The power switch of a toy quadcopter sits inside its rear wall, and a fingertip has to reach it from outside. Datum: middle of the switch's rear face, at the height of its knob's centre.

The knob is 1.3 mm wide and 0.8 mm high, stands out 1.5 mm, and travels 1.5 mm sideways between its stops. The wall curves; its inner face is 1.9 mm from the datum at the middle and its outer face 3.2 mm. It has a notch 5.6 mm wide. The circuit board is 0.7 mm above the datum, and the notch's sill 1.0 mm below.

The part is pushed on from behind before the wall comes down over it. After that it mustn't fall out, and it must let the switch reach both ends. 100,000 a year.

Between board and sill there are 1.7 mm, so the slider is 1.3 mm high with 0.2 mm free on each side. It is a flat piece of acetal, which slides well on the frame without grease, and its outline is drawn out of one mould half.

At the inner end a slot 1.6 mm wide straddles the 1.3 mm knob. The 0.15 mm on each side lets it slip on easily and costs little travel. The 3.4 mm thumb piece ends 1.2 mm outside the wall, enough for a fingertip but hard to knock.

A flange 7.4 mm wide stays behind the wall. At either end of travel its longer side reaches 3.7 + 0.75 = 4.45 mm, well past the notch's edge at 2.8 mm. The shorter side reaches 2.95 mm, which the fork's play can use up, so the longer side does the holding. The flange's outer corners slope away to follow the wall's curve.

The part in FreeCAD (millimetres):

```python
"""Slider. The thumb piece of the power switch: a fork on the switch's knob, with a flange behind the wall.

y points out through the rear wall and z up; z = 0 is the slider's mid-height. With the knob in mid-travel, the brief's datum lies at (0, 16.0, 0.15).
"""

import math

import FreeCAD as App
import Part
from FreeCAD import Vector

WALL = 0.8
SWITCH_Y = 14.7
SWITCH_BODY = (6.7, 2.6, 1.4)
KNOB_W = 1.3
KNOB_OUT = 1.5
SLIDER_W, SLIDER_H, SLIDER_TIP_Y = 3.4, 1.3, 20.4
SLIDER_FLANGE_W, SLIDER_FLANGE_Y, FORK_PLAY = 7.4, SWITCH_Y + SWITCH_BODY[1] / 2 + 0.1, 0.15


def block(width, depth):
    """A full-height block, centred on x, from the flange's inner face outwards."""
    return Part.makeBox(width, depth, SLIDER_H, Vector(-width / 2, SLIDER_FLANGE_Y, -SLIDER_H / 2))


stem = block(SLIDER_W, SLIDER_TIP_Y - SLIDER_FLANGE_Y)
flange = block(SLIDER_FLANGE_W, WALL + 0.05)

# the flange's outer side slopes in towards the stem at 15 degrees
y0 = SLIDER_FLANGE_Y + WALL + 0.05
y1 = y0 + 0.5
x0 = SLIDER_FLANGE_W / 2
x1 = x0 - 0.5 / math.tan(math.radians(15))
z = -SLIDER_H / 2
outline = Part.makePolygon([
    Vector(-x0, y0, z),
    Vector(x0, y0, z),
    Vector(x1, y1, z),
    Vector(-x1, y1, z),
    Vector(-x0, y0, z),
])
slope = Part.Face(outline).extrude(Vector(0, 0, SLIDER_H))

fork = block(KNOB_W + 2 * FORK_PLAY, KNOB_OUT + 0.1)
slider = stem.multiFuse([flange, slope]).cut(fork).removeSplitter()

# upright edges at the tip
tip_edges = [
    e for e in slider.Edges
    if abs(e.CenterOfMass.y - SLIDER_TIP_Y) < 1e-4
    and abs(abs(e.CenterOfMass.x) - SLIDER_W / 2) < 1e-4
]
slider = slider.makeFillet(0.4, tip_edges)

result = slider
Part.show(result)
```
